An outdoor robot needs a front fairing that holds four ultrasonic sensors and covers their wiring. Datum: the ground below the middle of the front wall's outer face; x forward, z up, in mm.

- The wall is flat to y ±110, then falls back at 45°. M4 screws come through it from inside at y ±75, z 235 and 300.
- Sensors have a 20 mm body and a 23 mm flange, and sit at z 224: two at x 115, y ±68, looking ahead; two at x 99, y ±151, turned 35° outward.
- Two cable glands stand 22 mm out of the wall at y ±16, z 250.
- The bumper's top is at z 204 and its face at x 142; stay above and behind them. The tyres start at y ±223.
- Headlamps shine forward at y ±160, z 348. Keep 55 mm clear round each axis.
- Rain, sun and light knocks; no other load.
- 60 are needed a year.

Sixty a year would not pay for a mould of this size, and the shape curves in several directions. So it is sintered from PA12 powder, as a shell with 3 mm walls.

An upright band from z 208 to 240 runs round the front and its corners. It gives each 20 mm sensor a level seat: a 20.2 mm hole with a shallow 24 mm recess for the flange. Above the band the skin slopes back to z 320. Two scoops of 60 mm radius keep it out of the lamps' beams.

The back is cut to the wall's outline, including its 45° wings. The underside is open, so water drains and the glands and leads have room. Two webs, 12 mm wide and 16 mm deep, stand against the wall at y ±75. They hold threaded inserts in 5 mm holes, because screws from inside need more depth than the skin has. Seven raised bars run down the slope, side by side.

CAD program (build123d, mm):

```python
"""Nose. Here x counts from 427 mm behind the wall's outer face, which lies at TUB_END; y and z are the brief's."""

from functools import cache
from build123d import *

TUB_T = 3
TUB_SIDE, TUB_END, TUB_CUT = 205, 427, 95
NOSE_FRONT, NOSE_SIDE, NOSE_CORNER, NOSE_WALL = 542, 189, 89, 3
NOSE_BOTTOM, NOSE_BAND, NOSE_TOP = 208, 240, 320
LAMP_Y = 160
LAMP_Z = 348
SCOOP_R = 60
BELOW = (Align.CENTER, Align.CENTER, Align.MAX)
CUT = Mode.SUBTRACT
X, Y, Z = Vector(1, 0, 0), Vector(0, 1, 0), Vector(0, 0, 1)


def at(origin, z=Z, x=None):
    """A place with its z axis along z."""
    return Plane(origin=origin, z_dir=z, x_dir=x or (X if abs(Vector(z).normalized().X) < 0.01 else Z.cross(Vector(z)))).location


def up(z):
    return Pos(0, 0, z)


def on(frames, places):
    """Each of the places in each of the frames."""
    return [f * p for f in (frames if isinstance(frames, list) else [frames]) for p in (places if isinstance(places, list) else [places])]


def drilled(places, d, depth):
    with Locations(places):
        Cylinder(d / 2, depth, align=BELOW, mode=CUT)


def prism(corners, high, plane=Plane.XY, radius=0, mode=Mode.ADD):
    with BuildSketch(plane) as sketch:
        Polygon(*corners, align=None)
        if radius:
            fillet(sketch.vertices(), radius)
    extrude(sketch.sketch, high, dir=plane.z_dir, mode=mode)


def octagon(x, y, cut):
    return [(cut - x, -y), (x - cut, -y), (x, cut - y), (x, y - cut), (x - cut, y), (cut - x, y), (-x, y - cut), (-x, cut - y)]


TUB_OUTLINE = octagon(TUB_END, TUB_SIDE, TUB_CUT)
in_wall = lambda ys, zs: [at((TUB_END - TUB_T, y, z), -X) for y in ys for z in zs]
NOSE_SCREWS = in_wall((-75, 75), (235, 300))
NOSE_SONARS = [at((NOSE_FRONT, s * 68, (NOSE_BOTTOM + NOSE_BAND) / 2), X) for s in (-1, 1)]
NOSE_SONARS += [Pos(NOSE_FRONT - NOSE_CORNER, s * (NOSE_SIDE - NOSE_CORNER), (NOSE_BOTTOM + NOSE_BAND) / 2) * Rot(0, 0, s * 35) * at((NOSE_CORNER, 0, 0), X) for s in (-1, 1)]


@cache
def make_nose():
    centre = NOSE_FRONT - NOSE_CORNER

    def skin(wall):
        """The band and the slope above it, less the scoops under the lamps."""
        with BuildPart(mode=Mode.PRIVATE) as shape:
            for z, r in ((NOSE_BOTTOM - wall, NOSE_CORNER - wall), (NOSE_BAND - 0.47 * wall, NOSE_CORNER - wall), (NOSE_TOP - wall, 4 - 0.4 * wall)):
                with BuildSketch(Plane.XY.offset(z)):
                    with Locations((centre - 100, 0)):
                        RectangleRounded(2 * (100 + r), 2 * (NOSE_SIDE - NOSE_CORNER + r), r)
            loft(ruled=True)
            drilled([at((NOSE_FRONT, s * LAMP_Y, LAMP_Z), X) for s in (-1, 1)], 2 * (SCOOP_R + wall), 300)
        return shape.part

    fall = Vector(NOSE_CORNER - 4, 0, NOSE_BAND - NOSE_TOP)
    slope = Plane(origin=Vector(NOSE_FRONT, 0, NOSE_BAND) - fall * 0.45, x_dir=fall, z_dir=fall.cross(Y))
    with BuildPart() as nose:
        add(skin(0))
        add(skin(NOSE_WALL), mode=CUT)
        for y in (-75, 75):  # webs that carry the inserts
            prism([(TUB_END, 222), (TUB_END + 16, 222), (TUB_END + 16, NOSE_TOP - 1), (TUB_END, NOSE_TOP - 1)], 12, Plane.XZ.offset(y - 6))
        prism(TUB_OUTLINE, 400, mode=CUT)
        with BuildSketch(slope.offset(-1)):
            with GridLocations(0, 22, 1, 7):
                SlotOverall(84, 10)
        extrude(amount=2.2)
        drilled(on(NOSE_SCREWS, up(-TUB_T)), 5, 10)
        drilled(on(NOSE_SONARS, up(1)), 20.2, 8)
        drilled(on(NOSE_SONARS, up(1)), 24, 2)
    return nose.part


result = make_nose()
```
